Two battery cables, each 10 mm across, have to pass through a closed cell of a welded girder that nobody can reach once the frame is finished. The piece that guides them runs level from a 15 mm bulkhead to a 12 mm diaphragm; the far faces of these plates are 626 mm apart. Its axis lies 690 mm from the cart's centreline and 650 mm above the rails. We need 80 a year. A rubber bush in each mouth takes 5 mm off the bore. The guide itself is in place during welding, blasting and painting, and carries only the cables.

Cables that are drawn in blind need a smooth, closed path, so this is a plain steel tube, sawn to length and welded to the bulkhead. Plastic would not survive the welding around it.

I choose 42 mm tube with a 3 mm wall. Its bore is 36 mm, and 31 mm remains inside the end bushes. Two 10 mm cables side by side take 20 mm, so the second can be pulled past the first. The 3 mm wall takes a fillet weld without burning through.

The length is 642 mm. That lets each end stand 8 mm proud of its plate, which leaves room for the weld at the bulkhead and keeps the bushes clear of the plates' edges. The tube has no bends, holes or threads.

The part in CadQuery (millimetres):

```python
"""Power conduit. The origin is the middle of the tube, not the cart's centreline or the rails; x runs along its axis."""

import cadquery as cq

AXLE_X = 1085
BODY_X = 1265
END_T = 15
INNER_X = BODY_X - END_T
WEB_T = 12
BULKHEAD_T = 15
BULKHEAD_X = 2 * AXLE_X - INNER_X - BULKHEAD_T
BEAM_X = 300
CONDUIT_D = 42
CONDUIT_WALL = 3
POWER_CONDUIT_L = BULKHEAD_X + BULKHEAD_T - BEAM_X + WEB_T / 2 + 16
length = POWER_CONDUIT_L

result = (
    cq.Workplane("YZ")
    .circle(CONDUIT_D / 2)
    .circle(CONDUIT_D / 2 - CONDUIT_WALL)
    .extrude(length / 2, both=True)
)
```
